A hydraulic cylinder turns the crossbeam of a slab lifter by pushing on a pair of levers. This is one of the pair; both are alike.

Datum: the crossbeam's centre, with the beam lying flat.
- Crossbeam: box section 80 mm deep front to back, 40 mm high, outer corners 10 mm radius. It is open to the ends, so parts can be slid on.
- Cylinder pin: 20 mm, 85 mm in front and 140 mm above. The rod's eye runs between the two levers.
- Force: up to 20 kN on the pair. It acts straight down with the beam flat, and toward the beam's front once it has turned 90°.
- The two pin holes must line up.
- 300 levers a year, for wet outdoor use.

Each lever takes 10 kN, and its direction swings by 90° relative to the beam. A lever merely butted against one face of the box would pull on a single weld. This one is a plate threaded over the whole beam, with a 12 mm collar all round, so it can be welded round the section.

It is laser cut from 10 mm S355. The opening is 80.8 × 40.8 mm to take up the stock's scatter. The flanks run from the collar's lower front and upper rear corners, tangent to a 22 mm radius round the pin. The plate is thus widest near the beam, where bending is greatest. The worst comes about 59° into the turn, when the force stands square to the lever: 120 mm from the pin the plate is 102 mm wide, and 10,000 × 120 / (10 × 102² / 6) gives 69 N/mm², a fifth of the steel's yield.

Beside the pin, 10,000 / ((44 − 20) × 10) gives 42 N/mm². The hole is cut undersize and reamed through both levers after welding, so the pair lines up.

CAD program (CadQuery, mm):

```python
"""Lever, drawn lying flat: from the crossbeam's centre x runs to the rear and y up, and z is the plate's thickness."""

import math
import cadquery as cq

WELD_GAP = 0.8  # for the stock's scatter; in the welding jig a piece lies against one side of its opening
BEAM_W = 80
BEAM_H = 40
BEAM_WALL = 5
BEAM_Z = 95
HINGE_Z = 150
LUG_T = 10
COLLAR = 12
COLLAR_R = 8
LEVER = 85  # the rod's pin lies so far in front of the hinge, and so far above it
LEVER_PIN = (-LEVER, HINGE_Z + LEVER - BEAM_Z)
CYL_PIN_D = 20
CYL_LUG_R = 22


def tangent(point, centre, radius, side):
    """Where a line from the point touches the circle."""
    dx, dy = point[0] - centre[0], point[1] - centre[1]
    angle = math.atan2(dy, dx) + side * math.acos(radius / math.hypot(dx, dy))
    return centre[0] + radius * math.cos(angle), centre[1] + radius * math.sin(angle)


w, h = BEAM_W / 2 + COLLAR, BEAM_H / 2 + COLLAR
first, last = (-w, -h), (w, h)  # the collar's corners from which its flanks rise
reach = 1 + CYL_LUG_R / math.hypot(*LEVER_PIN)
tip = (LEVER_PIN[0] * reach, LEVER_PIN[1] * reach)

opening = (
    cq.Workplane("XY")
    .center(0, WELD_GAP / 2)
    .rect(BEAM_W + WELD_GAP, BEAM_H + WELD_GAP)
    .extrude(LUG_T)
    .edges("|Z")
    .fillet(2 * BEAM_WALL)
)

lever = (
    cq.Workplane("XY")
    .moveTo(*tangent(first, LEVER_PIN, CYL_LUG_R, -1))
    .lineTo(*first)
    .lineTo(w, -h)
    .lineTo(*last)
    .lineTo(*tangent(last, LEVER_PIN, CYL_LUG_R, 1))
    .threePointArc(tip, tangent(first, LEVER_PIN, CYL_LUG_R, -1))
    .close()
    .moveTo(*LEVER_PIN)
    .circle(CYL_PIN_D / 2)
    .extrude(LUG_T)
    .edges("|Z")
    .edges(cq.selectors.BoxSelector((-w - 1, -h - 1, -1), (w + 1, h + 1, LUG_T + 1)))
    .fillet(COLLAR_R)
    .cut(opening)
)

result = lever
```
